We need the upper surface of a survey aircraft's right wing, from the root at 120 mm from the centre line to the tip joint at 1,110 mm. The chord shrinks from 331 to 295 mm behind a straight leading edge. The section is 11.5% thick with 2% camber, and this part covers everything above the chord plane.

Ribs and spanwise webs support it from inside. The widest gap between webs is 90 mm. From 668 mm outward an aileron takes the rear; its hinge lies 50 mm ahead of the trailing edge, its nose has a 6.4 mm radius, and it swings 20° each way. At 495 mm a 28 mm tube leaves through the trailing edge. Suction reaches about 400 Pa. Temperatures run from -10 to 50 °C, with drizzle. Build rate: 150 a year.

A smooth outside over almost a metre, at 150 a year, suits ASA sheet drawn into a hollow tool. The tool gives the outer surface, and paint finishes it.

The sheet is 1.0 mm thick, and 1.1 mm over the first 35 mm, where it is drawn least. Across the widest gap, suction bends a 1 mm strip with 0.0004 x 90² / 8 = 0.4 N mm, or 2.4 MPa, so the webs let the skin stay this thin.

The skin stops 0.09 mm above the chord plane and 0.1 mm short of the tip joint, which leaves room for glue. It also stops 0.1 mm short of the root, but no glue goes there: the wing comes off for transport, and the root rib, not the skin's edge, bears on the fuselage's fairing.

Two openings are routed after forming. The aileron's cutout starts 5.5 mm ahead of the hinge, so the skin's edge reaches over the aileron's round nose. A half-elliptical notch in the trailing edge, 29 mm wide and 61 mm long, lets the tube out.

CAD program (build123d, mm):

```python
"""Right upper skin."""

import math
from functools import cache
from build123d import *

BOND = 0.1  # glue line
SEAM = 0.09  # half of the glue line between two formed halves
WING_X = 430
ROOT_Y, TIP_Y, ROOT_CHORD, TIP_CHORD = 120, 1110, 331, 295
WING_THICK, WING_CAMBER, EDGE = 0.115, 0.02, 0.45  # EDGE: half of the trailing edge's thickness
SKIN, NOSE_SWELL = {1: 1, -1: 0.8}, 0.1  # upper and lower; the sheet is least drawn at the nose
NOSE_LAND = 35
AILERON_Y = 668
AILERON_CHORD = 50
AILERON_Z = 3.3
AILERON_HORN_Y = 814
SKIN_SHORT = {1: 5.5, -1: 7}
PITOT_Y = -1076
MAST_X = 468
BOOM_Y = 495
SADDLE_OVAL = (61, 14.5)
LINK = 62
BAY = (-18, 35, -35, 9)
Z = Vector(0, 0, 1)
CUT, KEEP = Mode.SUBTRACT, Mode.INTERSECT


def block(x0, x1, y0, y1, z0, z1):
    return Solid.make_box(x1 - x0, y1 - y0, z1 - z0, Plane((x0, y0, z0)))


def outline(corners, grow=0):
    """A face through anticlockwise corners (x, y, radius), moved outward by grow."""
    points, ends = [Vector(c[0], c[1]) for c in corners], []
    for k, corner in enumerate(corners):
        a, b = (points[k] - points[k - 1]).normalized(), (points[(k + 1) % len(points)] - points[k]).normalized()
        turn = math.atan2(a.cross(b).Z, a.dot(b))
        out = (a + b).cross(Z).normalized()
        point = points[k] + out * (grow / math.cos(turn / 2))
        radius = max(corner[2] + grow * math.copysign(1, turn), 0.5) if len(corner) > 2 and corner[2] else 0
        reach = radius * abs(math.tan(turn / 2))
        ends.append((point - a * reach, a, point + b * reach))
    edges = []
    for k, (start, heading, end) in enumerate(ends):
        edges.append(Edge.make_line(ends[k - 1][2], start))
        if (end - start).length > 1e-6:
            edges.append(Edge.make_tangent_arc(start, heading, end))
    return Face(Wire(edges))


def prism(face, z0, z1):
    return Solid.extrude(face.moved(Pos(0, 0, z0)), Z * (z1 - z0))


def spline(points, ends=None):
    return Edge.make_spline(points, ends, parameters=list(range(len(points))), scale=False)


def closed(edge, *corners):
    """An edge closed by straight lines through corners."""
    points = [edge @ 1, *corners, edge @ 0]
    return Wire([edge, *(Edge.make_line(a, b) for a, b in zip(points, points[1:]))])


def foil_height(x, chord, side, thick=WING_THICK, camber=WING_CAMBER):
    """NACA four-digit thickness on a parabolic camber line."""
    u = x / chord
    half = 5 * thick * (0.2969 * math.sqrt(u) - 0.126 * u - 0.3516 * u ** 2 + 0.2843 * u ** 3 - 0.1036 * u ** 4)
    return chord * (side * half + 4 * camber * u * (1 - u)) + side * EDGE * u


def foil_points(chord, side, inset=0, end=None, **shape):
    """(x, z) from the nose to end along the upper (1) or lower (-1) surface; inset is a size, or a function of x and side."""
    inside = inset if callable(inset) else lambda x, side: inset
    points = [(inside(0, side), 0)]
    for k in range(1, 15):
        x = (end or chord) * (1 - math.cos(math.pi * k / 28))
        z, depth = foil_height(x, chord, side, **shape), inside(x, side)
        lean = math.atan2(foil_height(x + 1e-4, chord, side, **shape) - z, 1e-4)
        points.append((x + side * depth * math.sin(lean) * (k < 14), z - side * depth * math.cos(lean)))
    return points


def chord_at(y):
    return ROOT_CHORD + (TIP_CHORD - ROOT_CHORD) * (y - ROOT_Y) / (TIP_Y - ROOT_Y)


def hinge_at(y):
    return chord_at(y) - AILERON_CHORD


def half_wing(side, inset, overrun):
    """All that lies within the upper or lower skin, and 8 past the chord plane."""
    wires = []
    for y in (ROOT_Y - overrun, TIP_Y + overrun):
        points = [Vector(x, y, z) for x, z in foil_points(chord_at(y), side, inset)]
        edge = spline(points, [Z * points[1].Z, points[-1] - points[-2]])
        wires.append(closed(edge, Vector(points[-1].X + 0.5, y, -8 * side), Vector(points[0].X - 0.5, y, -8 * side)))
    return Solid.make_loft(wires, ruled=True)


def skin_depth(x, side):
    return SKIN[side] + NOSE_SWELL * (x < NOSE_LAND)


AILERON_SKEW = math.degrees(math.atan2(ROOT_CHORD - TIP_CHORD, TIP_Y - ROOT_Y))
AILERON_IN_WING = Location((hinge_at(AILERON_HORN_Y), AILERON_HORN_Y, AILERON_Z), (0, 0, AILERON_SKEW))  # y along the hinge
AILERON_SERVO = Pos(-math.sqrt(LINK ** 2 - AILERON_Z ** 2), 0, -AILERON_Z)


def disc(x, y, diameter):
    return Face(Wire.make_circle(diameter / 2, Plane((x, y, 0))))


def aileron_cutout(side):
    y0, y1 = AILERON_Y, TIP_Y + 10
    return outline([(hinge_at(y0) - SKIN_SHORT[side], y0, 2), (ROOT_CHORD, y0), (ROOT_CHORD, y1), (hinge_at(y1) - SKIN_SHORT[side], y1)])


def bay_plan(plan, grow, radius):
    x0, x1, y0, y1 = plan
    return outline([(x0, y0, radius), (x1, y0, radius), (x1, y1, radius), (x0, y1, radius)], grow)


def skin_openings(side, pitot=False):
    """What is routed out of a right skin, seen from above."""
    if side > 0:
        return [aileron_cutout(side), Face(Wire(Edge.make_ellipse(*SADDLE_OVAL, Plane((chord_at(BOOM_Y), BOOM_Y, 0)))))]
    seat = AILERON_IN_WING * AILERON_SERVO
    return [aileron_cutout(side), bay_plan(BAY, 1.8, 2).moved(Pos(0, 0, -seat.position.Z) * seat), *[disc(MAST_X - WING_X, -PITOT_Y, 9)] * pitot]


SKIN_Y = {"upper": (ROOT_Y, TIP_Y), "inner": (ROOT_Y, BOOM_Y - SADDLE_OVAL[1]), "lower": (BOOM_Y + SADDLE_OVAL[1], TIP_Y)}


def wing_skin(name, pitot=False):
    side, (y0, y1) = 1 if name == "upper" else -1, SKIN_Y[name]
    z0, z1 = sorted((side * SEAM, side * 50))
    with BuildPart() as skin:
        add(half_wing(side, 0, 1))
        add(block(-5, 400, y0 + BOND, y1 - BOND, z0, z1), mode=KEEP)
        add(half_wing(side, skin_depth, 2), mode=CUT)
        if name != "inner":
            add([prism(face, -50, 50) for face in skin_openings(side, pitot)], mode=CUT)
    return skin.part


@cache
def make_right_upper_skin():
    return wing_skin("upper")


result = make_right_upper_skin()
```
